Closes a brick car's drive unit from above; two per car, 100,000 a year. Datum: wheel axle at the middle plane; x to the car's end, z up, mm.

- Housing: faces at z 7 behind x -11.9, z 0 ahead; 1.8 pegs (-23, ±25.4); screws (-16, 0), (-0.5, 0), both into posts that end at z 7; posts (6, ±13.6) up to z 10.7, whose 2 mm screws pass up through the cover into the upper shell, which sits on it at z 12.
- Holds down two motors (top flats z 14.55, x -51.8 to -26.8), 1.5 pins at (x, z) = (-15.14, 7) and, in a slot, (-10.47, -2.04), and 7 mm wheel shafts on the datum axis to y ±31.7, where 72 N pushes up.
- Rear: carries a circuit board, underside z 18.7; screws (-33, ±21.2), 1.9 holes (-28, ±21.2); solder posts at x -40.8 and -39.4 down to z 16.3.
- Front: deck ribs, y ±13.2 to ±14.6, press at z 18.7 with 50 N; between them a lithium pouch cell, y ±12.5, x -43 to -1, underside z 18.15, lies on foam on the roof.
- Brick holes, both sides, z 8: pins x ±8, cross x 0; end: cross x 8, z 24.

One cover has to serve both ends of the car, so the seats for the board and for the deck share the same plane, z 18.7. Two rails, 1.2 mm wide, carry the board at the rear and the deck's ribs at the front.

It is an ABS moulding with two slides for the brick holes; one of them also cores the cross hole in the end lug.

Under the hood, cross ribs come down to z 14.55 and bear on the motors' flats. They clamp the motors and, with the wall at the motors' front faces, hold up the 1.2 mm roof under the 50 N. One rib is widened under the groove for the solder posts, where only 0.1 mm of roof would otherwise remain.

The shaft and upper pin seats are the other halves of the housing's bores; the outer wall holds 1.3 mm of the shaft and sees 72 / (7 x 1.3) = 8 MPa. The lower pin is out of reach of the split, so fingers reach down its slot to 0.02 mm above it.

The model, in CadQuery:

```python
"""Gear cover."""

import cadquery as cq
from math import acos, cos, radians, sin, sqrt, tan

PITCH, PLAY = 8, 0.1
PIN_HOLE_D, PIN_HOLE_L, PIN_RECESS_D, PIN_RECESS_H = 4.9, 7.1, 6.2, 0.8
CROSS_D, CROSS_ARM, CROSS_PLAY, CROSS_CORNER = 4.78, 1.8, 0.06, 0.4
CROSS_SEAT, CROSS_GRIP = 3, 0.02  # the length that grips an axle's tips, and how far a brick hole's ribs stand into them
DRAFT, WALL, THIN, RIB, LEAD_IN = 0.6, 1.5, 1.3, 1.2, 0.3
PILOT_D, CLEAR_D, HEAD_ROOM_D, BOSS_D, WELL_D = 1.6, 2.3, 4.4, 4.2, 6.6
PEG_D, PEG_PLAY = 1.8, 0.06  # locating pegs
CRUSH_D = 0.8  # crush ribs in push fits
WHEEL_R = 25.7
WHEEL_X = 7 * PITCH
SEAM_Z = WHEEL_R + 1.5 * PITCH
HALF_W = 4 * PITCH - PLAY
TOP_HOLE_Z = 12
TUBE_Y = HALF_W - PIN_HOLE_L
RAIL_R = 3.7
MODULE = 0.5
Z_PINION = 9
Z_MIDDLE = 32
Z_OUTPUT = 34
MOTOR_Y, MOTOR_Z, MOTOR_X = 11.4, 7, -26.8
MOTOR_FLATS = 15.1
MOTOR_NOSE = (6.15, 1.6)
MIDDLE_DROP, MESH_IN = 11, 0.08  # the spur gears stand closer by MESH_IN, since their bearings' play lets them part
OUTPUT_SPAN, MIDDLE_SPAN = (MODULE * (teeth + Z_PINION) / 2 - MESH_IN for teeth in (Z_OUTPUT, Z_MIDDLE))
MIDDLE_AT = (-OUTPUT_SPAN * cos(radians(MIDDLE_DROP)), -OUTPUT_SPAN * sin(radians(MIDDLE_DROP)))
CROWN_AT = (MIDDLE_AT[0] - sqrt(MIDDLE_SPAN**2 - (MOTOR_Z - MIDDLE_AT[1]) ** 2), MOTOR_Z)
CHEEK_IN, CHEEK_OUT, CHEEK_T, END_FLOAT = 10.5, 22.2, 2.9, 0.1
GEAR_PIN_D = 1.5
GEAR_PIN_L = 16
GEAR_PIN_Y = 8.4
GEAR_HUB_D = 3.6
JOURNAL_D, JOURNAL_PLAY, STUB_Y = 7, 0.25, 8.9
RELIEF_D = 2.6
RELIEF_H = 0.7
RELIEF_Y = CHEEK_IN - RELIEF_H
BLOCK = 1.5 * PITCH - PLAY
BLOCK_TOP = SEAM_Z - WHEEL_R
NOSE_Y = 23.6
HOOD_X = (-48.5, -5.3)
ROOF_Z = 16.8
LUG_X, LUG_Z, LUG_HALF = PITCH, TOP_HOLE_Z + BLOCK_TOP, PITCH / 2 - PLAY
COVER_SCREWS = [(-16, 0), (-0.5, 0)]
END_SCREWS = [(6, -13.6), (6, 13.6)]
COVER_PEGS, PEG_LUG, LUG_T = [(-23, -25.4), (-23, 25.4)], 2.1, 2.5
MAIN_Z = 6.7
BOARD_T = 1
MAIN_TOP = MAIN_Z + BOARD_T
MAIN_SCREWS, MAIN_PEGS = [(-23, -21.2), (-23, 21.2)], [(-28, -21.2), (-28, 21.2)]
SEAT_X, SEAT_Y = (-50, -20), 12.9  # two rails on each drive unit: the rear pair carries the board, the front pair the deck
POST_L = 3.4
GROOVE_X, GROOVE_Y = (-17.8, -14.1), 21.3  # in the drive unit's roof, under the sockets' solder posts
SIDES = (-1, 1)


def rect(xs, ys, z0, z1, draft=DRAFT):
    """A block between two x and two y; a single number stands for plus and minus. It narrows by the draft from z0 to z1."""
    (x0, x1), (y0, y1) = (sorted(v) if isinstance(v, tuple) else (-v, v) for v in (xs, ys))
    return (
        cq.Workplane("XY", origin=((x0 + x1) / 2, (y0 + y1) / 2, z0))
        .rect(x1 - x0, y1 - y0)
        .extrude(z1 - z0, taper=draft)
    )


def discs(d, places, z0, z1, draft=0):
    return cq.Workplane("XY", origin=(0, 0, z0)).pushPoints(places).circle(d / 2).extrude(z1 - z0, taper=draft)


def pin_hole(x, z, face):
    """Core for a pin hole in the face at that distance."""
    recess = cq.Workplane("XZ", origin=(x, -face - 1, z)).circle(PIN_RECESS_D / 2).extrude(-1 - PIN_RECESS_H)
    bore = (
        cq.Workplane("XZ", origin=(x, -face, z))
        .circle((PIN_HOLE_D + 0.06) / 2)
        .extrude(-PIN_HOLE_L - 0.2, taper=DRAFT)
    )
    return recess.union(bore)


def cross_hole(x, z, face, depth):
    """Core for a cross hole; four ribs at the far end grip a brick axle."""
    length = depth + 0.1
    fit = CROSS_PLAY + 2 * length * tan(radians(DRAFT))
    mouth = cq.Workplane("XZ", origin=(x, -face - 0.1, z))
    # the four corners between the arms
    spacing = CROSS_ARM + fit + CROSS_D
    corners = (
        cq.Sketch()
        .rarray(spacing, spacing, 2, 2)
        .rect(CROSS_D, CROSS_D)
        .reset()
        .vertices()
        .fillet(CROSS_CORNER)
    )
    ribs = (
        cq.Workplane("XZ", origin=(x, depth - face, z))
        .polarArray((CROSS_D + CRUSH_D) / 2 - CROSS_GRIP, 0, 360, 4)
        .circle(CRUSH_D / 2)
        .extrude(CROSS_SEAT + 1)
    )
    return (
        mouth.circle((CROSS_D + fit) / 2)
        .extrude(-length, taper=DRAFT)
        .cut(mouth.placeSketch(corners).extrude(-length, combine=False, taper=-DRAFT))
        .cut(ribs)
    )


def pegs(places, z0, z1):
    """Locating pegs with pointed tips."""
    return discs(PEG_D, places, z0, z1 - 0.6).union(discs(PEG_D, places, z1 - 0.6, z1, draft=30))


def on_unit(xs):
    """Where places along the car's rear half lie on a drive unit."""
    return tuple(-x - WHEEL_X for x in xs)


def peg_lugs():
    return (
        cq.Workplane("XY", origin=(0, 0, MOTOR_Z))
        .pushPoints([(x, y * (1 - 0.5 / abs(y))) for x, y in COVER_PEGS])
        .slot2D(2 * PEG_LUG + 1, 2 * PEG_LUG, 90)
        .extrude(LUG_T, taper=DRAFT)
    )


def flared(d, plane, origin, length):
    """A split bore, with a lead-in on each side of the split."""
    r, tip = d / 2, d / 2 + LEAD_IN
    angle = acos(r / tip) - radians(3)
    u, v = r * cos(angle), r * sin(angle)
    return (
        cq.Workplane(plane, origin=origin)
        .moveTo(tip, 0)
        .lineTo(u, v)
        .threePointArc((0, r), (-u, v))
        .lineTo(-tip, 0)
        .lineTo(-u, -v)
        .threePointArc((0, -r), (u, -v))
        .close()
        .extrude(length)
    )


def seats(cover):
    """Cuts the half bores that housing and cover share: motor noses, output journals, the crown gears' pins and the reliefs for the gates."""
    crown_x, crown_z = CROWN_AT
    pin = (GEAR_PIN_Y - 0.1, GEAR_PIN_Y + GEAR_PIN_L + 0.1)

    def across(s, d, x, z, y0, y1):
        return flared(d, "XZ", (x, s * y0, z), -s * (y1 - y0))

    def relief(s, x, z, y0, y1):
        return cq.Workplane("XZ", origin=(x, s * y0, z)).circle(RELIEF_D / 2).extrude(-s * (y1 - y0))

    for s in SIDES:
        cover = (
            cover.cut(flared(MOTOR_NOSE[0] + 0.1, "YZ", (MOTOR_X - 0.5, s * MOTOR_Y, MOTOR_Z), 2.5))
            .cut(across(s, JOURNAL_D + JOURNAL_PLAY, 0, 0, CHEEK_OUT - 1, HALF_W + 1))
            .cut(across(s, GEAR_HUB_D + JOURNAL_PLAY, 0, 0, STUB_Y - 2 * END_FLOAT, CHEEK_IN + 1))  # its floor takes the wheel's inward thrust
            .cut(across(s, GEAR_PIN_D + 0.04, crown_x, crown_z, *pin))
            .cut(relief(s, 0, 0, CHEEK_IN - CHEEK_T - 1, STUB_Y))
            .cut(relief(s, crown_x, crown_z, RELIEF_Y, CHEEK_IN + 1))
        )
    return cover


def cover_form():
    form = rect(BLOCK, HALF_W, 0, BLOCK_TOP).union(rect(HOOD_X, NOSE_Y, MOTOR_Z, ROOF_Z))
    for s in SIDES:
        form = form.union(
            rect((CROWN_AT[0] - 2.3, -BLOCK + 1), (s * (NOSE_Y - 1), s * (NOSE_Y + 1.8)), MOTOR_Z, MOTOR_Z + LUG_T)
        )
    lug = (
        rect((LUG_X - LUG_HALF + 0.1, LUG_X + LUG_HALF - 0.2), LUG_HALF, BLOCK_TOP, LUG_Z + LUG_HALF)
        .faces(">Z")
        .edges(">X")
        .fillet(3.4)
    )
    return form.union(peg_lugs()).union(lug)


def cover_side_cores(side):
    """Two pin holes and a cross hole; the near slide also carries the core of the lug's cross hole."""
    cores = (
        pin_hole(-PITCH, PITCH, HALF_W - 0.1)
        .union(pin_hole(PITCH, PITCH, HALF_W - 0.1))
        .union(cross_hole(0, PITCH, HALF_W, PIN_HOLE_L + 0.2))
    )
    if side < 0:
        return cores.union(cross_hole(LUG_X - 0.1, LUG_Z, LUG_HALF, 2 * LUG_HALF))
    return cores.mirror("XZ")


def board_places(places):
    return [(*on_unit([x]), y) for x, y in places]


def cover_wells(cover):
    """What is cored from above: screw wells and holes, and the groove for the main board's solder posts."""
    x1, x0 = on_unit(GROOVE_X)
    seat, screws = BLOCK_TOP + MAIN_Z, board_places(MAIN_SCREWS)
    groove = (
        cq.Workplane("XY", origin=((x0 + x1) / 2, 0, ROOF_Z))
        .placeSketch(cq.Sketch().rect(x1 - x0, 2 * GROOVE_Y).vertices().fillet(0.5))
        .extrude(BLOCK_TOP + MAIN_TOP - POST_L - 0.6 - ROOF_Z, taper=DRAFT)
    )
    cover = (
        cover.cut(groove)
        .cut(discs(PILOT_D + 0.04, screws, seat, MOTOR_Z + MOTOR_FLATS / 2, DRAFT))
        .cut(discs(PILOT_D + 2 * LEAD_IN, screws, seat, seat - LEAD_IN, draft=45))
    )
    for place, top in zip(COVER_SCREWS, (ROOF_Z, BLOCK_TOP)):
        cover = cover.cut(discs(HEAD_ROOM_D + 0.2, [place], top, MOTOR_Z + THIN, DRAFT))
    return cover.cut(discs(CLEAR_D, COVER_SCREWS, MOTOR_Z + THIN, MOTOR_Z)).cut(
        discs(CLEAR_D, END_SCREWS, BLOCK_TOP, BLOCK_TOP - THIN)
    )


def make_gear_cover():
    ceiling, hood, flat, seat = BLOCK_TOP - THIN, ROOF_Z - 1.2, MOTOR_Z + MOTOR_FLATS / 2, BLOCK_TOP + MAIN_Z
    (screw_x, _), (groove_end, groove_start) = board_places(MAIN_SCREWS)[0], on_unit(GROOVE_X)
    cover = (
        cover_form()
        .cut(rect((-BLOCK - 1, BLOCK - THIN), CHEEK_OUT + 0.1, 0, ceiling))
        .cut(rect((MOTOR_X + WALL, HOOD_X[1] - THIN), CHEEK_OUT + 0.1, 0, hood))
        .cut(rect((HOOD_X[0] - 1, MOTOR_X + 0.22), CHEEK_OUT + 0.1, 0, hood))
        .cut(rect((LUG_X - 2.6, LUG_X + 2.2), LUG_HALF - THIN, ceiling, LUG_Z - RAIL_R))
    )
    for s in SIDES:
        cheek = (s * (CHEEK_IN - CHEEK_T), s * CHEEK_IN)
        cover = (
            cover.cut(rect(BLOCK - THIN, (s * (NOSE_Y - 0.05), s * (HALF_W - WALL)), 0, PITCH - RAIL_R))
            .cut(rect(BLOCK - THIN, (s * (NOSE_Y - 0.05), s * TUBE_Y), 0, ceiling))  # room for the pins' barbs
            .union(rect((CROWN_AT[0] - 2.3, -BLOCK + 1), cheek, hood + 0.3, MOTOR_Z))
            .union(rect((-BLOCK - 0.2, HOOD_X[1] - 0.6), cheek, hood + 0.3, 0))
            .union(rect((HOOD_X[1] - 2, 3.3), cheek, ceiling + 0.3, 0))
        )
        half = GEAR_PIN_D / 2 - 0.1
        for y0, y1 in ((GEAR_PIN_Y + 0.1, RELIEF_Y), (CHEEK_OUT + 0.2, NOSE_Y - 0.1)):  # fingers that hold the middle gear's pin down
            cover = cover.union(
                rect(
                    (MIDDLE_AT[0] - half, MIDDLE_AT[0] + half),
                    (s * y0, s * y1),
                    0.5,
                    MIDDLE_AT[1] + GEAR_PIN_D / 2 + 0.02,
                    draft=0,
                )
            )
        cover = cover.union(rect(on_unit(SEAT_X), (s * SEAT_Y, s * (SEAT_Y + RIB)), ROOF_Z, seat))
    for xs in ((screw_x - RIB / 2, screw_x + RIB / 2), (groove_start - RIB, groove_end + RIB)):  # ribs that bear on the motors
        cover = cover.union(rect(xs, CHEEK_OUT + 0.5, hood, flat, draft=0))
    for z0, z1 in ((hood, flat), (ROOF_Z, seat)):  # bosses and pegs for the main board
        cover = cover.union(discs(BOSS_D, board_places(MAIN_SCREWS), z0, z1))
    cover = (
        cover.union(discs(PEG_D + 1, board_places(MAIN_PEGS), ROOF_Z, seat))
        .union(pegs(board_places(MAIN_PEGS), seat, seat + BOARD_T + 0.8))
        .cut(discs(PEG_D + PEG_PLAY, COVER_PEGS, MOTOR_Z, MOTOR_Z + LUG_T))
    )
    for place, top in zip(COVER_SCREWS, (hood, ceiling)):
        cover = cover.union(discs(WELL_D + 0.2, [place], top + 0.3, MOTOR_Z, DRAFT))
    cover = cover_wells(seats(cover))
    for s in SIDES:
        cover = cover.cut(cover_side_cores(s))
    return cover


result = make_gear_cover()
```
